The two folded rails of a 390 kg skid-steered robot must be tied together under the front legs, where a turn on the spot pulls or pushes across the machine with up to 5 kN. Measured from the line of the leg pivots, with x to the rear and z up from the rails' undersides, the pivots lie at z = 72 mm, the rails' 3 mm lower flanges end 160 mm either side of the centreline, and a 3 mm floor sheet flush with them bends upward behind, its 6 mm outer radius leaving the underside at x = 92; bolted feet under the rails begin at x = -127. The place gets stones, wash water and disinfectant, and 500 are needed a year.

The load lies in the plane of the flanges, so a flat plate between them carries it without bending. I laser cut it from 3 mm S355, the thickness of the sheets it is welded to.

It is 320 mm wide and fills the gap between the flanges. Its rear upper edge touches the floor's bend at x = 87. Under that edge the bend leaves a groove about 5 mm wide, which takes a weld across the whole width.

The side edges run 196 mm, to x = -109, so that each pivot lies between the ends of its seam. In the middle the front edge draws back to x = -39. The 126 mm left there carries 5,000 / (126 × 3) = 13 MPa. The two tails taper to 4 mm at their tips, so that the stiffness fades out and the weld doesn't end at a hard corner.

The model, in OpenSCAD:

```openscad
// Front brace. Ties the rails' lower flanges together under the front legs, against the
// side force of a skid turn. Its rear edge butts on the floor sheet's bend, and is welded
// in the groove under it. x = 0 lies 361 mm behind the line of the leg pivots; z = 0 is
// the rails' undersides.

$fn = 180;

SHEET = 3;
BEND_R = 3;
CORNER = SHEET + BEND_R;
RAIL_Y = 215;
RAIL_W = 55;
RAIL_IN = RAIL_Y - RAIL_W;
BAY_WALL_X = -275;
BRACE_X = -400;
BRACE_TIP_X = -470;
BRACE_Y = 100;
BRACE_R = 40;

butt = BAY_WALL_X + CORNER - sqrt(pow(CORNER, 2) - pow(BEND_R, 2));
half = [
    [butt, RAIL_IN],
    [BRACE_TIP_X, RAIL_IN],
    [BRACE_TIP_X, RAIL_IN - 4],
    [BRACE_X, BRACE_Y]
];

module outline() {
    // Rounds the two inner corners only.
    offset(r = -BRACE_R)
        offset(delta = BRACE_R)
            polygon(concat(
                half,
                [for (k = [len(half) - 1 : -1 : 0]) [half[k][0], -half[k][1]]]
            ));
}

linear_extrude(height = SHEET)
    outline();
```
